Needed: 40,000 a year, four for each dial indicator. They hold the two plates of the gear movement apart.

Take z = 0 at the main plate's rear face, positive toward the dial.

- The main plate is brass, 2 mm thick, with 3 mm holes. A dial lies flat on its front.
- The bridge is brass, 1 mm thick, with 3 mm holes. Its front face must stand at z = -3.9.
- The bridge comes off for service. It is held by M1.6 x 5 screws from behind, through either a 0.3 mm washer or a 1 mm bracket.
- Gear arbors run between the plates with 0.05 mm of play at each end, so spacing and squareness matter.
- The rim of the nearest wheel passes 4.4 mm from a pillar's axis.
- Loads are only those of the screws. The case keeps most dirt out.

Spacing is set by two shoulders on one turned piece, 3.9 mm apart. Free-cutting brass C360 suits small turned parts in this number.

The body is 4 mm in diameter, which gives a 0.5 mm shoulder on each 3 mm hole and leaves 2.4 mm to the nearest wheel.

The front spigot is 3.03 mm and is pressed into the main plate for good. It ends 0.2 mm below the plate's front, so the dial lies flat. A sharp end, 0.03 mm larger than the hole, could shave the plate or go in crooked, so a lead 0.2 mm long narrows the end to 2.83 mm. That leaves 1.6 mm of the spigot at full size to hold in the plate. The rear spigot is 2.97 mm, so the bridge locates closely but lifts off. It stops 0.1 mm inside the bridge's rear face; the screw therefore clamps the bridge and not the spigot.

An M1.6 thread runs right through. The screws engage by 3.9 mm under the bracket and 4.6 mm under a washer.

CAD program (CadQuery, mm):

```python
"""Pillar. z points toward the dial; the main plate's rear face, the brief's z = 0, is at z = 7.5 here (CASE_FRONT)."""

import cadquery as cq

PRESS = 0.03  # interference of pressed metal seats
LEAD = 0.2  # length of the pressed spigot's lead, and what it takes off the diameter
CASE_FRONT = 7.5
PLATE_T = 2
BRIDGE_Z = 2.6
SHEET = 1
DIAL_Z = CASE_FRONT + PLATE_T
PILLAR_D = 4
PILLAR_SEAT = 3
SMALL_SCREW = 1.6
BRIDGE_FACE = BRIDGE_Z + SHEET
PILLAR = [((PILLAR_SEAT - PRESS) / 2, BRIDGE_Z + 0.1), ((PILLAR_SEAT - PRESS) / 2, BRIDGE_FACE), (PILLAR_D / 2, BRIDGE_FACE), (PILLAR_D / 2, CASE_FRONT),
          ((PILLAR_SEAT + PRESS) / 2, CASE_FRONT), ((PILLAR_SEAT + PRESS) / 2, DIAL_Z - 0.2 - LEAD), ((PILLAR_SEAT + PRESS - LEAD) / 2, DIAL_Z - 0.2)]
outline = PILLAR
bore = SMALL_SCREW

result = (
    cq.Workplane("XZ")
    .polyline([(bore / 2, outline[0][1]), *outline, (bore / 2, outline[-1][1])])
    .close()
    .revolve(360, (0, 0, 0), (0, 1, 0))
)
```
